This cover closes the open rear end of a robot arm's elbow housing and takes the knocks there. The housing's flat seat is 126 × 101 mm with a wall about 4.5 mm wide. Measured from the seat's centre, four M3 threads lie at ±56 mm along its length and ±43.5 mm across. A foam gasket, 1 mm thick when free, goes between and must be squeezed to 0.7 mm. Inside, a motor's end stands past the seat toward the housing's lower end: 9 mm at 25 mm from the centre, sloping down to 3 mm at 56 mm. A 12 mm cable bundle loops up to about 12 mm past the seat near the middle. The joint must meet IP67 in coolant spray, and 1,000 covers are needed a year.

The cover has to clear a motor and a cable loop, survive knocks and press evenly on foam. I make it a domed shell, 22 mm high with walls of about 3.5 mm, which leaves roughly 18 mm inside at the middle. The dome falls away to all sides, so a blow glances off and the pattern draws freely from the sand. A356 casts well at this wall.

The rim is the only face that needs accuracy. It is milled flat, then sunk 0.7 mm except for a 5.5 mm land round each screw. The lands meet the housing metal to metal, so the foam is squeezed 30% however hard the screws are pulled. Each screw head sits in an 8 mm well, on 3 mm of metal, and the well widens toward the cover's edge. Tumbling and paint finish the cover.

CAD program (build123d, mm):

```python
"""Elbow cover."""

import math
from typing import NamedTuple
from build123d import *

NEAR, FAR = -1, 1
SIDES = (NEAR, FAR)
STOCK = 1.5
ALLOWANCE = 4
COVER_WALL = 3.5
GASKET = 0.7
SCREW_WELL = 8
WELL_FLARE = 12
ELBOW_HALF = 50.5
TAIL_ROWS = [(-3, 64.5, 64, 50.7, 4), (4, 59, 61, 50, 6), (10.5, 49, 54, 47.5, 11), (16, 36, 44, 43.5, 15), (20, 21, 32, 37.5, 15), (22, 7, 19, 29, 11)]
TAIL_SCREWS, TAIL_SCREW_SEAT = [(u, y) for u in (-56, 56) for y in (-43.5, 43.5)], 3
THREADS = {3: (0.5, 3.4, 5.5, 2.5), 4: (0.7, 4.5, 7, 3), 5: (0.8, 5.5, 8.5, 4), 8: (1.25, 9, 13, 6), 12: (1,), 16: (1.5,)}
O_RINGS = {"deck": (159, 2), "stub": (55, 1.5), "reducer 4": (64, 1.5), "reducer 6": (48, 1.5), "output ring": (47, 1.5), "tube 1": (46, 2), "tube 4": (30, 2)}
O_GROOVES = {1.5: (1.15, 2), 2: (1.55, 2.7)}  # depth and width by cord: squeezed 23%, filled 77%
GLAND_ANGLE, GLAND_EDGE = 20, 0.2  # the lead-in of ISO 3601-2 in the castings, and the radius of its edges
GLAND_LEADS, GLAND_DEPTHS = {1.5: 1, 2: 1.25}, {1.5: 2.2, 2: O_GROOVES[2][1]}  # by cord: the cone opens wider than the free ring, which seals below it
RAMP_ANGLE = 30
LEAD = 0.5
X = Vector(1, 0, 0)
Z = Vector(0, 0, 1)
ON = (Align.CENTER, Align.CENTER, Align.MIN)
FLOOR = Location()


def spot(frame, *point):
    return (frame * Pos(*point)).position


def way(frame, direction=Z):
    return spot(frame, direction) - frame.position


def facing(point, out, across=None):
    """A frame at point whose z is out."""
    return Plane(point, x_dir=across or (Z if abs(out.X) > 0.99 else X), z_dir=out).location


def polar(radius, angle):
    return radius * math.cos(math.radians(angle)), radius * math.sin(math.radians(angle))


def wrap(circles, inset=0):
    """The face inside the lines that run anticlockwise from circle to circle (x, y, radius)."""
    circles = [(Vector(x, y), r - inset) for x, y, r in circles]
    normals = [math.degrees(math.atan2((b - a).Y, (b - a).X) - math.acos((r - s) / (b - a).length)) for (a, r), (b, s) in zip(circles, circles[1:] + circles[:1])]
    arcs = []
    for (centre, r), start, end in zip(circles, normals[-1:] + normals, normals):
        turn = (end - start) % 360 if r > 0 else -((start - end) % 360)
        arcs.append([centre + polar(r, start + turn * part) for part in (0, 0.5, 1)])
    with BuildSketch() as sketch:
        with BuildLine():
            for arc, following in zip(arcs, arcs[1:] + arcs[:1]):
                ThreePointArc(*arc)
                Line(arc[2], following[0])
        make_face()
    return sketch.face()


def corners(*points):
    """The circles that round an anticlockwise polygon of corners (x, y, radius)."""
    circles = []
    for before, (x, y, r), after in zip(points[-1:] + points, points, points[1:] + points[:1]):
        a, b = ((Vector(p[0], p[1]) - (x, y)).normalized() for p in (before, after))
        centre = Vector(x, y) + (a + b) * (r / abs(a.cross(b).Z))
        circles.append((centre.X, centre.Y, r if b.cross(a).Z > 0 else -r))
    return circles


def oblong(x0, x1, y0, y1, r):
    return corners((x0, y0, r), (x1, y0, r), (x1, y1, r), (x0, y1, r))


def turned(*profile):
    """A closed profile of (radius, z) or (radius, z, corner radius), revolved about z."""
    with BuildPart() as part:
        with BuildSketch(Plane.XZ) as sketch:
            with BuildLine():
                Polyline(*[p[:2] for p in profile], close=True)
            make_face()
            for r, z, corner in (p for p in profile if len(p) == 3):
                fillet(sketch.vertices().sort_by_distance((r, z, 0))[0], corner)
        revolve(axis=Axis.Z)
    return part.part


class Cut(NamedTuple):
    how: str
    name: str
    at: list
    d: float
    top: float
    floor: float
    cored: float = 0
    island: float = 0
    through: bool = False
    lead: bool = True
    cone: float = 0


def ramp_rise(length):
    return length * math.tan(math.radians(RAMP_ANGLE))


def gland_rise(length):
    return length * math.tan(math.radians(GLAND_ANGLE))


def gland_size(ring):
    bore, cord = O_RINGS[ring]
    return bore + 2 * O_GROOVES[cord][0], O_GROOVES[cord][1]


class Side:
    """The features that are cut from one side of a piece. Levels count along the frame's z, toward the tool."""

    def __init__(self, name, frame, flip=1):
        self.name, self.frame, self.flip, self.cuts = name, frame, flip, []

    def note(self, how, name, at, *sizes, **more):
        self.cuts.append(Cut(how, name, [(p[0], p[1] * self.flip, *p[2:]) for p in at][::self.flip], *sizes, **more))

    def face(self, name, x0, x1, y0, y1, level, stock=ALLOWANCE):
        self.note("face", name, oblong(x0, x1, y0, y1, 1), 0, level + stock, level)

    def lands(self, at, screw, level, gap=GASKET):
        """Sinks a face for its gasket, and leaves a land under each screw."""
        self.note("lands", "bed of the gasket", at, THREADS[screw][2], level, level - gap)

    def pocket(self, name, circles, top, floor):
        self.note("pocket", name, circles, 0, top, floor)

    def slot(self, name, start, end, width, top, floor):
        self.note("slot", name, [start, end], width, top, floor)

    def recess(self, name, at, d, top, floor, **more):
        self.note("recess", name, at, d, top, floor, **more)

    def seat(self, name, at, d, top, floor, **more):
        """A bored seat with a lead-in."""
        self.note("seat", name, at, d, top, floor, **more)

    def gland(self, ring, at, top, cored=0):
        """The step for an O-ring at the mouth of a bore, with a cone that squeezes the ring on its way in; gives the level of its floor."""
        cord = O_RINGS[ring][1]
        floor = top - GLAND_DEPTHS[cord]
        self.note("gland", "step for the O-ring", at, gland_size(ring)[0], top, floor, cored=cored, cone=GLAND_LEADS[cord])
        return floor

    def back(self, name, at, d, level, bore):
        """A face that looks away from the tool, reached through a bore."""
        self.note("back", name, at, d, level, level - 3, cored=bore)

    def ramp(self, name, at, d, top, floor):
        """The cone on a collar's end, over which a seal's lip slides."""
        self.note("ramp", name, at, d, top, floor)

    def spot(self, name, at, d, top, floor):
        self.note("spot", name, at, d, top, floor)

    def sink(self, name, at, d, top):
        """The chamfer at a hole's mouth."""
        self.note("sink", name, at, d, top, top - d / 2)

    def drill(self, name, at, d, top, floor, through=True):
        self.note("drill", name, at, d, top, floor, through=through)

    def ream(self, name, at, d, top, floor, through=True):
        self.note("ream", name, at, d, top, floor, through=through)

    def tap(self, name, at, size, top, floor, through=False):
        self.note("tap", name, at, size, top, floor, through=through)


def machine(sides):
    """Cuts the features into the part that is being built."""
    for side in sides:
        for cut in side.cuts:
            mouth, depth = side.frame * Pos(0, 0, cut.top), cut.top - cut.floor
            if cut.how in ("face", "pocket", "slot"):
                outline = [(*p, cut.d / 2) for p in cut.at] if cut.how == "slot" else cut.at
                extrude(mouth * wrap(outline), amount=depth, dir=-way(mouth), mode=Mode.SUBTRACT)
                continue
            if cut.how == "lands":
                bed = Face(Wire.make_circle(500), [Pos(*p) * Wire.make_circle(cut.d / 2) for p in cut.at])
                extrude(mouth * bed, amount=depth, dir=-way(mouth), mode=Mode.SUBTRACT)
                continue
            r, inner = cut.d / 2, cut.island / 2
            profile = [(inner, 0), (inner, -depth), (r, -depth), (r, 0)]
            if cut.how == "seat" and cut.lead:
                profile[3:] = [(r, -LEAD), (r + LEAD, 0)]
            if cut.how == "gland":
                rim = r + gland_rise(cut.cone)
                profile = [*profile[1:3], (r, -cut.cone, GLAND_EDGE), (rim, 0, GLAND_EDGE), (rim + LEAD, 0), (rim + LEAD, LEAD), (0, LEAD)]
            if cut.how == "sink":
                del profile[2]
            if cut.how == "ramp":
                profile = [(r - ramp_rise(depth), 0), (r + ramp_rise(1), -depth - 1), (r + ramp_rise(1), 0)]
            if cut.how == "tap":  # the tap runs out of a through hole, and its drill goes further still
                pitch = THREADS[cut.d][0]
                tip, drilled = (depth + 2 * pitch, depth + 3.6 * pitch) if cut.through else (depth, depth + 2 * pitch)
                profile[1:3] = [(0, -drilled), (r - pitch / 2, -drilled), (r - pitch / 2, -tip), (r, -tip)]
            hole = turned(*profile)
            with Locations(*[mouth * Pos(*p) for p in cut.at]):
                add(hole, mode=Mode.SUBTRACT)


def tail_skin(wall=0):
    """The elbow's rear cover over its seat at z = 0; x runs from the seat's centre toward the housing's lower end, where the motor stands."""
    with BuildPart() as part:
        loft([Pos(0, 0, z - wall * k / 5) * wrap(oblong(-up, down, -half, half, max(r, wall + 1.5)), wall * (1.2 - 0.03 * k * k)) for k, (z, up, down, half, r) in enumerate(TAIL_ROWS)])
    return part.part


def casting(pattern, cores, sides):
    with BuildPart() as part:
        add(pattern)
        for core in cores:
            add(core, mode=Mode.SUBTRACT)
        machine(sides)
    return part.part


def screw_wells(side, outline, screws, top, seat):
    """Each well widens as it runs out to the cover's edge."""
    edge = wrap(outline, -2).outer_wire()
    for screw in screws:
        out = edge.closest_points(Vector(screw))[0] - screw
        for sign in SIDES:
            side.slot("screw well", screw, tuple(out.rotate(Axis.Z, sign * WELL_FLARE) + screw)[:2], SCREW_WELL, top, seat)


def elbow_cover_mould():
    with BuildPart() as room:
        add(tail_skin(COVER_WALL))
        with Locations(*[(u, y, -4) for u, y in TAIL_SCREWS]):
            Cone(6, 7, 24, align=ON, mode=Mode.SUBTRACT)
    with BuildPart() as part:
        add(tail_skin())
        split(bisect_by=Plane.XY.offset(-STOCK))
    return part.part, [room.part]


def elbow_cover_sides():
    inner, outer = Side("rim", facing((0, 0, 0), -Z), -1), Side("outside", FLOOR)
    inner.face("rim", -67, 70, -53, 56, 0)
    inner.lands(TAIL_SCREWS, 3, 0)
    inner.drill("screws", TAIL_SCREWS, 3.4, 0, -TAIL_SCREW_SEAT - 1)
    screw_wells(outer, oblong(-63, 63, -ELBOW_HALF, ELBOW_HALF, 10), TAIL_SCREWS, 14, TAIL_SCREW_SEAT)
    return [inner, outer]


def numbers(vector):
    return [round(v, 5) for v in vector]


def point(frame, *at):
    return numbers(spot(frame, *at))


def end(on, by, frame, *at, out=Z, row=X, **more):
    return {"on": on, "by": by, "at": point(frame, *at), "out": numbers(way(frame, out)), "row": numbers(way(frame, row)), **more}


result = casting(*elbow_cover_mould(), elbow_cover_sides())
```
